The rear electronics housing of a round robot has a floor plate with its top at height 190 and two side shells that meet this middle shell at y = ±78. Heights are measured from the ground, all else from the robot's axis, with x forward. The shells start at height 187, reach back to radius 210, and share a roof line 286 high at x = 0 that falls 8 mm per 100 mm toward the rear. A column passes in front, reaching x = -35 and y = ±45. A 25 W fanless computer stands inside from x = -172 to -62 and y = -25 to 85, up to height 235, with leads above it to 250. The floor offers M3 threads at (-189, ±52) and (-22, ±65). The shell must come off alone, from above, for service. Students lean on it. Twenty are built yearly.

Heat has to leave through the roof, because the computer has no fan. Nine slots, 3 × 108 mm, lie over most of it and open about 2,900 mm². At 3 mm wide they don't let an M3 screw's head fall through.

The shell is printed in PA12, sanded and painted, with 2.5 mm walls. It is 155.6 mm wide, 0.2 mm short of each joint line. Both sides are left open, since the neighbouring shells close them. A notch 40 mm deep and 100 mm wide gives the column at least 5 mm of air.

Four 11 mm posts stand on the floor plate over its threads, and also prop the roof near its corners. Each is hollow, with a 6.5 mm well down to a 3 mm floor, so a straight key reaches the screw from above. An 8 mm seat, 2 mm deep, at the top takes a flush cap. The outer roof edge is rounded by 5 mm.

A plain 2.5 mm roof is too weak to lean on. It spans 165 mm from the notch's wall to the rear wall, and the slots leave 128.6 mm of its width. A hand's 200 N in the middle bends it at 200 × 165 / 4 / (128.6 × 2.5² / 6) = 62 MPa if its ends can turn, and PA12 breaks at about 48 MPa. Even with its ends held fast it bears 31 MPa and sags by 16 mm. So twelve ribs run underneath, 3 mm wide and 12 mm deep, from the front wall to the rear wall at y = ±6.5, ±19.5, ±32.5, ±45.5, ±58.5 and ±71.5, clear of the slots. Each rib and its 10 mm strip of roof have a second moment of area of 1,220 mm⁴, about an axis 9 mm above the rib's lower edge. With six of them under the hand, the stress falls to 200 × 165 / 4 / 6 × 9 / 1,220 = 10 MPa and, at PA12's modulus of 1,700 MPa, the sag to 200 / 6 × 165³ / (48 × 1,700 × 1,220) = 1.5 mm, even if the ends can turn. The ribs stay above height 254, and so clear the leads.

The model, in CadQuery:

```python
"""Head middle."""

import math
import cadquery as cq

HEAD_R, HEAD_Z, HEAD_TOP, HEAD_WALL, HEAD_EDGE = 210, 187, 286, 2.5, 5
HEAD_BAND, HEAD_FALL = 78, 0.08
HEAD_NOTCH = (40, 50)                       # the column's room: back, half width
VENTS, VENT_PITCH, VENT_W, VENT_X = 9, 13, 3, (-180, -72)
HEAD_RIBS, HEAD_RIB = 12, (3, 12)           # under the roof, midway between the vents and beside them: width, depth
HEAD_FLOOR_T = 3
HEAD_DECK = HEAD_Z + HEAD_FLOOR_T
MIDDLE_POSTS = ((-189, 52), (-189, -52), (-22, 65), (-22, -65))
SCREW_CLEAR = 3.4
HEAD_POST_D, HEAD_POST_FLOOR, HEAD_WELL, SCREW_CAP = 11, 3, 6.5, (8, 2)  # the shells are screwed down from above, under flush caps


def top(z):
    return cq.Workplane("XY", origin=(0, 0, z))


def roof_height(x):
    return HEAD_TOP + HEAD_FALL * x


def under_roof(inset):
    """All the room below the sloping roof."""
    back, front = -2 * HEAD_R, HEAD_R
    return (cq.Workplane("XZ")
            .polyline([(back, 0), (front, 0), (front, roof_height(front) - inset), (back, roof_height(back) - inset)])
            .close().extrude(HEAD_R, both=True))


def head_block(inset):
    """The middle band of the rear half of a disc, less the column's room."""
    r, y = HEAD_R - inset, HEAD_BAND - 0.2 + inset
    x = -math.sqrt(r**2 - y**2)
    notch = (top(HEAD_Z - inset)
             .rect(2 * (HEAD_NOTCH[0] + inset), 2 * (HEAD_NOTCH[1] + inset)).extrude(HEAD_TOP)
             .edges("|Z").fillet(12 + inset))
    return (top(HEAD_Z - inset)
            .moveTo(-inset, -y).lineTo(-inset, y).lineTo(x, y).threePointArc((-r, 0), (x, -y)).close()
            .extrude(HEAD_TOP)
            .cut(notch)
            .intersect(under_roof(inset)))


def head_piece(posts):
    """The middle one of the head's three shells, on hollow posts that a straight driver goes down."""
    outer, inner = [head_block(inset).faces(">Z").edges("<X").fillet(HEAD_EDGE - inset) for inset in (0, HEAD_WALL)]
    piece = outer.cut(inner)
    for x, y in posts:
        post = (top(HEAD_DECK).center(x, y).circle(HEAD_POST_D / 2)
                .extrude(roof_height(x) - HEAD_DECK - HEAD_WALL / 2))
        on_roof = cq.Plane((x, y, roof_height(x)), (1, 0, HEAD_FALL), (-HEAD_FALL, 0, 1))
        cap = cq.Workplane(on_roof).circle(SCREW_CAP[0] / 2).extrude(-SCREW_CAP[1])
        piece = piece.union(post).cut(cap)
    return (piece.copyWorkplane(top(HEAD_TOP)).pushPoints(posts)
            .cboreHole(SCREW_CLEAR, HEAD_WELL, HEAD_TOP - HEAD_DECK - HEAD_POST_FLOOR, HEAD_TOP - HEAD_DECK))


def roof_ribs():
    """They run from the front wall to the rear wall, so that the roof bears a leaning hand."""
    (width, depth), inset = HEAD_RIB, HEAD_WALL - 0.5       # they reach half a millimetre into walls and roof
    return (top(HEAD_TOP / 2).center(-HEAD_R / 2, 0)
            .rarray(1, VENT_PITCH, 1, HEAD_RIBS).rect(HEAD_R, width).extrude(HEAD_TOP)
            .intersect(head_block(inset))
            .cut(under_roof(HEAD_WALL + depth)))


part = head_piece(MIDDLE_POSTS).union(roof_ribs())
part = (part.copyWorkplane(top(HEAD_TOP)).center(sum(VENT_X) / 2, 0)
        .rarray(1, VENT_PITCH, 1, VENTS).slot2D(VENT_X[1] - VENT_X[0], VENT_W)
        .cutBlind(-25))

result = part
```
